A fan draws about 42 m³/h of solvent vapour and air out of a heated chamber through a 47 mm hole in its stainless rear wall. Design the guard over that hole, to keep wipes and broken glass out of the duct.

A pressure tap, a 4 mm tube flush with the wall, lies 35 mm to the right of the hole's centre and 22 mm above it. A switch compares the pressure there with that at the fan. It must lose its signal when a wipe covers the guard, so the tap has to feel the same suction as the duct.

A rack is lifted out past the wall. It leaves 25 mm in front of the hole, and its legs pass 76 mm to the right. The guard shouldn't cost more than about 10 Pa. One per instrument.

The tap decides the size: it must sit behind the guard, in the same space as the duct's mouth. I make a shallow box, 140 x 64 mm and 12 mm deep, centred on the hole. It reaches 70 mm to the right and 32 mm up, so it covers the tap and clears the rack. If a wipe closes its face, the suction rises at the tap as it does at the fan, and the switch sees no difference.

The face has forty slots of 24 x 4 mm, with 2 mm bars between neighbours. Together they open 3,700 mm², twice the duct's 1,735 mm². At 42 m³/h the air passes at about 3 m/s, a velocity pressure of 6 Pa. The slots will lose somewhat more than that, so the 10 Pa is to be tested.

It is 1 mm 304, laser cut with four flanges bent back, and tacked to the wall by their edges. The corners are relieved by 3 mm so that the flanges fold freely.

The part in CadQuery (millimetres):

```python
"""Duct screen. Tacked to the liner over the duct's mouth and the air tap. If a wipe covers it, both sides of the air switch see the same suction."""

import cadquery as cq

SHEET = 1
BEND_R = 1.5
SCREEN_BOX, SCREEN_SLOT, SCREEN_PITCH, SCREEN_SLOTS = (140, 64, 12), (24, 4), (6, 28), (20, 2)  # the screen over the duct's mouth


def folded(width, length, depth, t=SHEET, inside=BEND_R):
    """A sheet folded down along both sides, running along Y. The sizes are outside sizes; inside is the inside radius."""
    outer = (
        cq.Workplane("XY")
        .box(width, length, depth, centered=(True, True, False))
        .edges("|Y and >Z")
        .fillet(inside + t)
    )
    inner = (
        cq.Workplane("XY")
        .box(width - 2 * t, length, depth - t, centered=(True, True, False))
        .edges("|Y and >Z")
        .fillet(inside)
    )
    return outer.cut(inner)


(width, height, depth), relief = SCREEN_BOX, 3
slots = (
    cq.Workplane("XY", origin=(0, 0, depth))
    .rarray(*SCREEN_PITCH, *SCREEN_SLOTS)
    .slot2D(*SCREEN_SLOT, angle=90)
    .extrude(-SHEET)
)
screen = (
    folded(width, height - 2 * relief, depth)
    .union(folded(height, width - 2 * relief, depth).rotate((0, 0, 0), (0, 0, 1), 90))
    .cut(slots)
)

result = screen
```
